Four feet carry a laboratory hotplate stirrer and keep it from sliding on the bench.

- Each foot fits a round 6 mm hole in the unit's plastic floor, which is 2.5 mm thick. The hole's centre is 11 mm from the floor's edge.
- It holds the underside of the floor 8 mm above the bench, so that air can reach the slots there.
- Load: up to 45 N on one foot, with a full vessel standing off centre.
- It is pushed in by hand and must stay in when the unit is lifted.
- The unit is wiped with mild detergent or 70% ethanol.
- Four per unit, 80,000 a year.

Grip on the bench and a push fit both call for rubber, so the foot is one compression-moulded piece of NBR. Its body is 8 mm high, the height asked for, and 17 mm across where it meets the floor, well inside the 22 mm that the floor's edge allows.

A 6 mm neck fills the hole over the floor's full 2.5 mm. Above it a barb 7.4 mm across grips the inner face by 0.7 mm all round. The barb tapers to 4 mm at its tip, so it finds the hole and squeezes through. The mould parts along the foot's axis, which frees the barb, and a pin forms the hollow in the underside.

The foot stands on a flat ring from 5 to about 12 mm across, some 98 mm². At 45 N that is 45 / 98 = 0.46 MPa, a light load for rubber.

The model, in FreeCAD:

```python
"""Foot."""

import FreeCAD as App
import Part
from FreeCAD import Vector

WALL = 2.5
BASE = 8
FOOT_D = 17
FOOT_STEM = 6

r, stem = FOOT_D / 2, FOOT_STEM / 2
half = [(2.5, 0), (r - 0.5, 0), (r, BASE), (stem, BASE), (stem, BASE + WALL), (stem + 0.7, BASE + WALL), (stem + 0.7, BASE + WALL + 0.6),
        (stem - 1, BASE + WALL + 3), (0, BASE + WALL + 3), (0, BASE - 2), (2, BASE - 2)]
profile = Part.makePolygon([Vector(x, 0, z) for x, z in half + half[:1]])
foot = Part.Face(profile).revolve(Vector(0, 0, 0), Vector(0, 0, 1), 360)

# round the outer bottom edge
rim = [e for e in foot.Edges
       if isinstance(e.Curve, Part.Circle) and abs(e.Curve.Radius - (r - 0.5)) < 1e-6]
foot = foot.makeFillet(2, rim)

result = foot
Part.show(result)
```
